Two soft polyethylene tubes run side by side from a paint sprayer into the pail, one 16 mm outside and the other 9 mm, with their axes 16.5 mm apart. Four of these clips on each sprayer, 120,000 a year, keep the tubes together and at that distance. They go on and come off by hand for cleaning, carry only the tubes' own weight and springiness, and one of them may hang in paint, water or white spirit.

Polypropylene bears the paint and the cleaning liquids and is springy enough to snap, so the clip is a small moulding. It has two open rings with 2 mm walls, joined by a short web 1.8 mm thick, and is 12 mm high.

The rings are 15.6 and 8.6 mm inside, 0.4 mm under their tubes, so they grip and don't slide down. Their mouths face away from each other, which lets each tube go in without disturbing the other. At 14.4 and 8.1 mm the mouths are narrower than the tubes by 1.6 and 0.9 mm. The soft tube squeezes through, and the ring then holds it over some 220 degrees.

The section is the same all along the tubes' direction, with 0.7 degrees of draft both ways from the middle, so the mould needs no slides.

CAD program (FreeCAD, mm):

```python
"""Tube clip."""

import math

import FreeCAD as App
import Part
from FreeCAD import Vector

SUCTION = (16, 12)
RETURN = (9, 6)
TUBE_GAP = 16.5
CLIP_H = 12
CLIP_WALL = 1.8
CLIP_MOUTHS = (14.4, 8.1)
DRAFT = 0.7

h = CLIP_H / 2
inset = h * math.tan(math.radians(DRAFT))


def drafted_bar(x, length, bottom, top):
    """Bar along X, its width going from bottom at z = 0 to top at z = h."""
    profile = Part.makePolygon([
        Vector(x, -bottom / 2, 0),
        Vector(x, bottom / 2, 0),
        Vector(x, top / 2, h),
        Vector(x, -top / 2, h),
        Vector(x, -bottom / 2, 0),
    ])
    return Part.Face(profile).extrude(Vector(length, 0, 0))


# upper half, widest at mid-height
half = drafted_bar(0, TUBE_GAP, CLIP_WALL, CLIP_WALL - 2 * inset)
for x, d, way, mouth in zip((0, TUBE_GAP), (SUCTION[0], RETURN[0]), (-1, 1), CLIP_MOUTHS):
    centre = Vector(x, 0, 0)
    r_outer = d / 2 + CLIP_WALL
    r_bore = d / 2 - 0.2
    outer = Part.makeCone(r_outer, r_outer - inset, h, centre)
    bore = Part.makeCone(r_bore, r_bore + inset, h, centre)
    if way < 0:
        # keep the seam of the bore in the mouth
        bore = bore.rotated(centre, Vector(0, 0, 1), 180)
    opening = drafted_bar(min(x, x + way * d), d, mouth, mouth + 2 * inset)
    half = half.fuse(outer).cut(bore).cut(opening)

result = half.fuse(half.mirror(Vector(0, 0, 0), Vector(0, 0, 1))).removeSplitter()
Part.show(result)
```
